Forty turns of a hand crank must give one turn of a dividing head's spindle, through a worm and this wheel. The worm has one right-hand start, module 1.25 and a 20 degree pressure angle. It is 20 mm in pitch diameter and 22.5 mm outside. Its axis passes 35 mm below the spindle's; measure forward from there. Backlash is 0.05 mm and the spindle torque 25 Nm.

The spindle is 32 mm in diameter, with a 5 x 5 x 16 mm key standing 2 mm proud. A bearing's inner ring, 43 mm outside, faces the wheel at 15 mm. An M30 nut clamps the wheel against it from behind. For free turning, the worm's axis swings to 38.2 mm below and 1.2 mm to the rear, where it must be clear of the wheel.

The gears run in grease at hand speed. Our hobber has no radial feed. Plan for 1,500 a year.

With a single-start worm, the 40:1 ratio needs 40 teeth, on a pitch diameter of 50 mm. At 25 Nm they carry 25 / 0.025 = 1,000 N. I throat the rim so that the teeth wrap the worm and touch it along a line; straight teeth would touch at a point.

Aluminium bronze runs well against a steel worm and is strong enough for this load. The blank is turned. Throated teeth are usually hobbed with radial feed, which we lack, so they are milled on five axes, at an estimated hour each. That is the part's main cost.

The rim is 12 mm wide and 53.75 mm across. With the worm swung away, it clears the thread by about 0.3 mm. A 42 mm hub reaches forward to the bearing and stays within the 43 mm inner ring, so the nut can clamp both.

The key's straight sides bear over 11 x 2 mm. The force there is 25 / 0.016 = 1,560 N, or 71 MPa.

CAD program (CadQuery, mm):

```python
"""Worm wheel. Throated: its teeth wrap the worm and touch it along a line."""

import math
import cadquery as cq

EDGE = 0.5
COLLAR_X = 33
BEARING_W = 18
CUP_X = COLLAR_X - BEARING_W
WHEEL_BORE, WHEEL_W, WHEEL_HUB, WHEEL_END, WHEEL_KEYWAY = 32, 12, 42, CUP_X, 18.3  # the nut clamps wheel and bearing against the collar
KEY_W = 5
MODULE = 1.25
TEETH = 40
WORM_D = 20
BACKLASH = 0.05
PRESSURE = 20
DISTANCE = (MODULE * TEETH + WORM_D) / 2
WHEEL_OD, THROAT_R = MODULE * (TEETH + 3), WORM_D / 2 - MODULE


def polar(radius, angle):
    return radius * math.cos(math.radians(angle)), radius * math.sin(math.radians(angle))


def tan(angle):
    return math.tan(math.radians(angle))


def gap(module, backlash, rise):
    """Half the width of a rack's or worm's tooth gap, so far above the pitch line."""
    return (math.pi * module / 2 + backlash) / 2 + rise * tan(PRESSURE)


def wheel_flank(z, side):
    """One flank of a tooth gap on +X, from root to rim: what the worm's thread leaves as it rolls through the plane at z."""
    pitch = DISTANCE - WORM_D / 2
    root, tip = (math.sqrt((WORM_D / 2 + k * MODULE) ** 2 - z**2) for k in (1.25, 1))
    thread_y = lambda h: MODULE / 2 * math.atan(z / h) + side * gap(MODULE, BACKLASH / 2, WORM_D / 2 - math.hypot(h, z))
    points = [polar(DISTANCE - root, math.degrees((thread_y(root) + side * BACKLASH) / pitch))]  # eased for the worm's crest
    for h in (tip + (THROAT_R - EDGE - tip) * k / 5 for k in range(6)):  # heights over the worm's axis
        contact = (WORM_D / 2 - h) * 0.02 / (thread_y(h + 0.01) - thread_y(h - 0.01))
        angle = math.atan2(contact, DISTANCE - h) + (thread_y(h) - contact) / pitch
        points.append(polar(math.hypot(DISTANCE - h, contact), math.degrees(angle)))
    return points


sections = []
for z in (k * (WHEEL_W / 2 + 0.1) / 3 for k in range(-3, 4)):
    left, right = wheel_flank(z, 1), wheel_flank(z, -1)
    sections.append(
        cq.Workplane("XY", origin=(0, 0, z))
        .moveTo(*right[1])
        .lineTo(*right[0])
        .lineTo(*left[0])
        .lineTo(*left[1])
        .spline(left[2:], includeCurrent=True)
        .lineTo(*right[-1])
        .spline(right[-2:0:-1], includeCurrent=True)
        .wire()
        .val()
    )
tooth_gap = cq.Solid.makeLoft(sections)
tooth_gaps = (
    cq.Workplane("XY")
    .polarArray(0, 180 / TEETH, 360, TEETH)
    .eachpoint(lambda loc: tooth_gap.moved(loc))
)

throat_z = math.sqrt(THROAT_R**2 - (DISTANCE - WHEEL_OD / 2) ** 2)  # where the throat meets the rim
wheel = (
    cq.Workplane("XZ")
    .moveTo(0, -WHEEL_W / 2)
    .lineTo(WHEEL_OD / 2, -WHEEL_W / 2)
    .lineTo(WHEEL_OD / 2, -throat_z)
    .threePointArc((DISTANCE - THROAT_R, 0), (WHEEL_OD / 2, throat_z))
    .lineTo(WHEEL_OD / 2, WHEEL_W / 2)
    .lineTo(0, WHEEL_W / 2)
    .close()
    .revolve(360, (0, 0, 0), (0, 1, 0))
    .cut(tooth_gaps)
)
hub = cq.Workplane("XY").circle(WHEEL_HUB / 2).extrude(WHEEL_END).faces(">Z").edges().chamfer(EDGE)
keyway = cq.Workplane("XY").box(WHEEL_KEYWAY, KEY_W, 2 * WHEEL_END, centered=(False, True, True))

result = (
    wheel.union(hub)
    .faces(">Z")
    .workplane(origin=(0, 0, WHEEL_END))
    .cskHole(WHEEL_BORE, WHEEL_BORE + 2 * EDGE, 90)
    .cut(keyway)
)
```
